Background: a camera gimbal's roll motor carries the whole camera head out in front of it. This part holds the motor's bearings and stator. Datum: the face that lies on the gimbal's arm, forward positive.

- Arm: 3 mm thick, with an 11 mm hole on the axis and three M1.6 screws on a 19 mm circle.
- Two bearings, 5 × 9 × 3 mm, 169 N static rating each.
- Load at 8 g: 21 N across the axis, 59.5 mm ahead.
- Stator: 11 mm bore, from 3.9 to 7.9 mm.
- The turning cup is 26 mm across. Its rim starts at 2.3 mm, and nothing fixed may stand beyond 8.8 mm.
- A 0.8 mm lead passes 8.5 mm from the axis, opposite one of the screws, in a silicone sleeve that fills a 2.5 mm hole.
- Used outdoors; 20,000 a year.

Everything hangs on the distance between the two bearings. The front one can end at 8.8 mm at most, so its centre lies at 7.3 mm and the load acts 52.2 mm ahead of it. The other bearing has to go back as far as it can. A pilot 3 mm long puts it inside the arm's own thickness, flush with the back. The centres are then 8.8 mm apart, and the front bearing carries 21 × 61 / 8.8 = 146 N of its 169 N. With a 1 mm pilot they would be 6.8 mm apart and it would carry 182 N.

The part is round and its seats need a close fit, so it is turned from 6061-T6. The same tube, just under 11 mm across, locates in the arm and carries the glued stator against a collar at 3.9 mm. The 26 × 2 mm flange has three tapped holes and one for the lead, and leaves 0.3 mm to the cup.

CAD program (CadQuery, mm):

```python
"""Roll motor base."""

from math import cos, radians, sin
import cadquery as cq

GLUE_GAP = 0.04
SEAT_PRESS = 0.004
G_D = 26
G_PLATE = 2
G_PCD = 19
ROLL_PILOT = 3
G_TUBE_D = 11
G_TUBE_TOP = 8.8
G_LEAD_R = 8.5
G_LEAD_D = 2.5
G_STATOR_Z = 3.9
BEARING_MR95 = (5, 9, 3)


def circle_of(count, pcd, start=0):
    return [(pcd / 2 * cos(radians(start + 360 * k / count)), pcd / 2 * sin(radians(start + 360 * k / count))) for k in range(count)]


def turned(points):
    """A half section in r and z, ready to be revolved about z."""
    return cq.Workplane("XZ").polyline(points).close()


G_UPPER_BEARING, G_SHOULDER_R = G_TUBE_TOP - BEARING_MR95[2], 4
G_SEAT_R = (BEARING_MR95[1] - SEAT_PRESS) / 2
G_SCREWS = circle_of(3, G_PCD)


def gimbal_base_profile(pilot):
    tube, lower = (G_TUBE_D - GLUE_GAP) / 2, BEARING_MR95[2] - pilot
    return [(4.7, -pilot), (tube - 0.25, -pilot), (tube, 0.25 - pilot), (tube, 0), (G_D / 2 - 0.3, 0), (G_D / 2, 0.3), (G_D / 2, G_PLATE),
            (6.3, G_PLATE), (6.3, G_STATOR_Z), (tube, G_STATOR_Z), (tube, G_TUBE_TOP - 0.25), (tube - 0.25, G_TUBE_TOP), (4.7, G_TUBE_TOP),
            (G_SEAT_R, G_TUBE_TOP - 0.2), (G_SEAT_R, G_UPPER_BEARING), (G_SHOULDER_R, G_UPPER_BEARING), (G_SHOULDER_R, lower), (G_SEAT_R, lower), (G_SEAT_R, 0.2 - pilot)]


pilot = ROLL_PILOT

result = (
    turned(gimbal_base_profile(pilot))
    .revolve(360, (0, 0), (0, 1))
    .copyWorkplane(cq.Workplane("XY", origin=(0, 0, G_PLATE)))
    .pushPoints(G_SCREWS)
    .hole(1.6)
    .pushPoints([(-G_LEAD_R, 0)])
    .hole(G_LEAD_D)
)
```
